Design the turning body of a saw-chain vise. z is the swivel axis, x the chain, the base's deck z = 24.

- Base: a ring 71.6 mm outside, 2 high, centres you. A slot, radius 24 to 30, right through the 3 mm deck, spans ±50° about +y; allow 35° each way. An M8 bolt, headed in your part, is pulled down by a knob below. The scale is at −y.
- Vise plates: rear face y = 2.9, lower edge z = 33.5, M5 screws and lock nuts at x = ±56, z = 45.5. A bolt head 16 mm across, 3.5 high, stands behind them at x = 0, z = 48.
- Stop arm: M5 pivot at x = −37, z = 43, against y = 16.
- Feed screw: M6 along x at y = 22, z = 60, entering from −x, ending near x = −50; 200 N.
- Spring post: 2.9 mm tapping screw at x = −71, z = 52.5.

The plates may be pushed with 100 N. Dusty; 50,000 a year.

A single PA6-GF30 moulding holds the disc, the upright and the feed screw's bracket in line, so nothing needs adjusting. It is cored from below, and four slides form the cross holes and nut seats.

The disc is 78 mm across and rests on its rim, where friction has the longest lever against turning. Inside, the rim is 72 mm and runs on the base's ring. A 30° lug in the ±50° slot gives 35° each way. The M8 head sits in a hexagon pocket, so the knob can be tightened with one hand.

The upright stands behind the plates and touches them only at two pads round the screws, so the rear plate is free to bow. A recess, its floor 4 mm behind the plate, shuts in the clamp bolt's head. The plate nuts slide up between ribs, and the pivot's nut has its own hexagon seat.

The feed screw's thread is a steel nut, staked in on the side that faces the arm. The screw's 200 N pushes it into its pocket, away from the stakes.

The part in CadQuery (millimetres):

```python
"""Turntable."""

import cadquery as cq
from math import cos, radians, sin, tan

WALL = 3
HEX = {3: (5.5, 2.4, 2), 5: (8, 4.7, 3.5), 6: (10, 5.2, 4), 8: (13, 6.8, 5.3)}  # across flats, nut, bolt head
NUT_PLAY = 0.1
STAKE_D, STAKE_H = 3, 0.7  # three studs are melted down over a captive nut
PILOT = 2.4
DECK = 24
STOP_R = 27
STOP_ARC = 30
DISC_R, DISC_TOP, BOLT_SEAT = 39, 33, 27.5
PLATE_T = 2
GAP = 1.75
SCREW_HOLE = 5.3
PLATE_FACE = GAP / 2 + PLATE_T
SCREW_X = 56
SCREW_Z = 45.5
BEAM_X, BEAM_BACK, BEAM_UNDER, BEAM_TOP, BEAM_NUT = (-70, 63), 16, 34, 53, 6  # the upright behind the plates
FEED_Y = 22
FEED_Z = 60
FEED_BOSS = (-77, -61)
FEED_R = 7.5
PIVOT = (-37, 43)
PIVOT_NUT = BEAM_BACK - 4
PIVOT_WASHER = (10, 5.3, 1)
ANCHOR = (-71, 52.5)


def polar(r, angle):
    return r * cos(radians(angle)), r * sin(radians(angle))


def spread(height, angle):
    """How far a drafted side leans out over a height."""
    return height * tan(radians(angle))


def outline(corners, r=0):
    """A polygon, its corners rounded by r."""
    wire = cq.Wire.makePolygon([cq.Vector(x, y, 0) for x, y in corners], close=True)
    shape = cq.Sketch().face(wire)
    return shape.vertices().fillet(r) if r else shape


def oblong(x0, x1, y0, y1, r=0, grow=0):
    """A rectangle with corner radius r, grown on all sides."""
    x0, x1, y0, y1 = x0 - grow, x1 + grow, y0 - grow, y1 + grow
    return outline([(x0, y0), (x1, y0), (x1, y1), (x0, y1)], r + grow if r else 0)


def disc(d, at=(0, 0)):
    return cq.Sketch().push([at]).circle(d / 2)


def hexagon(flats, at=(0, 0), turn=0):
    corners = [polar(flats / 2 / cos(radians(30)), turn + 60 * i) for i in range(6)]
    return outline([(at[0] + x, at[1] + y) for x, y in corners])


def prism(sketch, start, end, angle=0, plane="XY"):
    """The sketch extruded from start to end along the plane's normal, narrowing by the draft angle."""
    return cq.Workplane(plane).workplane(offset=start).placeSketch(sketch).extrude(end - start, taper=angle)


def along_y(sketch, start, end, angle=0):
    return prism(sketch, -start, -end, angle, "XZ")


def beam_plan(grow=0):
    return oblong(*BEAM_X, PLATE_FACE + 0.7, BEAM_BACK - 0.3, 1.5, grow)


def disc_form(inset):
    return (
        cq.Workplane("XZ")
        .polyline([(0, DECK), (DISC_R - inset, DECK), (DISC_R - 2.5 - inset * 0.7, DISC_TOP - inset), (0, DISC_TOP - inset)])
        .close()
        .revolve(360, (0, 0, 0), (0, 1, 0))
        .faces(">Z")
        .edges("%CIRCLE")
        .fillet(3.5 - inset)
    )


# the hollow inside
slot = HEX[5][0] / 2 + 0.3  # the plate nuts slide up between two ribs
pockets = [(BEAM_X[0] + 2.5, -SCREW_X - slot - 2), (-SCREW_X - slot, -SCREW_X + slot), (-SCREW_X + slot + 2, -43), (-31, -11), (11, 31), (43, SCREW_X - slot - 2), (SCREW_X - slot, SCREW_X + slot)]

room = disc_form(WALL)
rib = prism(oblong(8, DISC_R, -0.8, 0.8, grow=spread(DISC_TOP - DECK - 2.5, 0.6)), DISC_TOP, DECK + 2.5, 0.6)
for angle in (-10, 50, 130, 190, 245, 295):
    room = room.cut(rib.rotate((0, 0, 0), (0, 0, 1), angle))
room = room.cut(prism(disc(20 + 2 * spread(DISC_TOP - DECK - 0.5, 1)), DISC_TOP, DECK + 0.5, 1))
for x0, x1 in pockets:
    room = room.union(prism(oblong(x0, x1, BEAM_NUT - 0.2, BEAM_BACK - 2.8), DECK + 2, BEAM_TOP - 2.3, 0.55))
room = room.union(prism(oblong(FEED_BOSS[0] + 3, FEED_BOSS[1] - 3, FEED_Y - FEED_R + 2.7, FEED_Y + 2), BEAM_UNDER, FEED_Z - FEED_R - 0.3, 1))

# disc and beam
table = disc_form(0)
table = table.union(prism(beam_plan(), BEAM_UNDER, BEAM_TOP, 0.6).faces(">Z").edges().fillet(1))
table = table.union(
    prism(beam_plan(spread(BEAM_UNDER - DECK, 0.6)), DECK, BEAM_UNDER, 0.6)
    .intersect(prism(disc(2 * DISC_R + 2 * spread(BEAM_UNDER - DECK, 1)), BEAM_UNDER, DECK, 1))
)

# feed boss
table = table.union(prism(oblong(FEED_BOSS[0] + 0.5, FEED_BOSS[1], FEED_Y - FEED_R, FEED_Y + FEED_R, grow=spread(FEED_Z - BEAM_UNDER, 0.6)), BEAM_UNDER, FEED_Z, 0.6))
table = table.union(prism(disc(2 * FEED_R, (FEED_Y, FEED_Z)), *FEED_BOSS, plane="YZ"))

for k in (1, -1):
    table = table.union(along_y(oblong(k * SCREW_X - 6, k * SCREW_X + 6, BEAM_UNDER, SCREW_Z + 6), PLATE_FACE, PLATE_FACE + 2))
pointer = prism(outline([(-5, -DISC_R + 5), (0, -DISC_R - 0.5), (5, -DISC_R + 5)]), DECK, DISC_TOP - 1, 2)
table = table.union(pointer.cut(disc_form(WALL / 2)))
table = table.cut(room)

# stop, a piece of a ring that thickens towards its root
stop_foot, stop_root = DECK - WALL, DISC_TOP - 1
lean = spread(stop_root - stop_foot, 0.55)
sector = prism(outline([(0, 0), polar(DISC_R, 90 - STOP_ARC / 2), polar(DISC_R, 90 + STOP_ARC / 2)]), stop_root, stop_foot, 0.55)
stop = (
    cq.Workplane("XZ")
    .polyline([(STOP_R - 1.75, stop_foot), (STOP_R + 1.75, stop_foot), (STOP_R + 1.75 + lean, stop_root), (STOP_R - 1.75 - lean, stop_root)])
    .close()
    .revolve(360, (0, 0, 0), (0, 1, 0))
    .intersect(sector.translate((0, -lean / sin(radians(STOP_ARC / 2)), 0)))
)
table = table.union(stop)

# clamp bolt
table = table.cut(prism(oblong(-8.3, 8.3, 0, PLATE_FACE + 4, grow=spread(BEAM_TOP - DISC_TOP, 0.6)), BEAM_TOP, DISC_TOP, 0.6))  # shuts in the clamp bolt's head
table = table.cut(prism(oblong(-9, 9, 9.4, BEAM_BACK - 2.6), BEAM_TOP, DISC_TOP, 0.6))
table = table.cut(prism(disc(8.4), DECK, BOLT_SEAT))
table = table.cut(prism(hexagon(HEX[8][0] + 0.2 + 2 * spread(DISC_TOP - BOLT_SEAT, 0.5)), DISC_TOP, BOLT_SEAT, 0.5))

# plate screws and pivot
for k in (1, -1):
    table = table.cut(along_y(disc(SCREW_HOLE, (k * SCREW_X, SCREW_Z)), 0, BEAM_BACK))
    table = table.cut(along_y(oblong(k * PIVOT[0] - 4.1, k * PIVOT[0] + 4.1, BEAM_UNDER + 1.5, BEAM_TOP - 2.5, 1, spread(PIVOT_NUT, 0.6)), 0, PIVOT_NUT, 0.6))
table = table.union(along_y(hexagon(HEX[5][0] + 2.6, PIVOT, 30), PIVOT_NUT, PIVOT_NUT - HEX[5][1], 0.6))
table = table.cut(along_y(hexagon(HEX[5][0] + 0.2 + 2 * spread(HEX[5][1], 0.6), PIVOT, 30), PIVOT_NUT - HEX[5][1], PIVOT_NUT, 0.6))  # keeps the pivot's nut on its axis
table = table.cut(along_y(disc(SCREW_HOLE, PIVOT), 0, BEAM_BACK))
table = table.cut(along_y(disc(PIVOT_WASHER[0] + 0.4, PIVOT), BEAM_BACK - PIVOT_WASHER[2], BEAM_BACK))

# feed nut, staked in its boss
nut_seat = FEED_BOSS[1] - HEX[6][1]
table = table.cut(prism(disc(6.4 + 2 * spread(nut_seat - FEED_BOSS[0], 0.55), (FEED_Y, FEED_Z)), FEED_BOSS[0], nut_seat, 0.55, "YZ"))
table = table.cut(prism(hexagon(HEX[6][0] + NUT_PLAY, (FEED_Y, FEED_Z), 30), FEED_BOSS[1], nut_seat, plane="YZ"))
table = table.cut(prism(disc(2 * FEED_R + 1, (FEED_Y, FEED_Z)), FEED_BOSS[1], FEED_BOSS[1] + 1, plane="YZ"))
stakes = (
    cq.Workplane("YZ", origin=(FEED_BOSS[1], FEED_Y, FEED_Z))
    .polarArray(HEX[6][0] / 2 + STAKE_D / 4 + 0.1, 0, 360, 3)
    .circle(STAKE_D / 2)
    .extrude(STAKE_H)
)
table = table.union(stakes)
table = table.cut(along_y(disc(PILOT, ANCHOR), FEED_Y - 1, FEED_Y + FEED_R + 1))

result = table
```
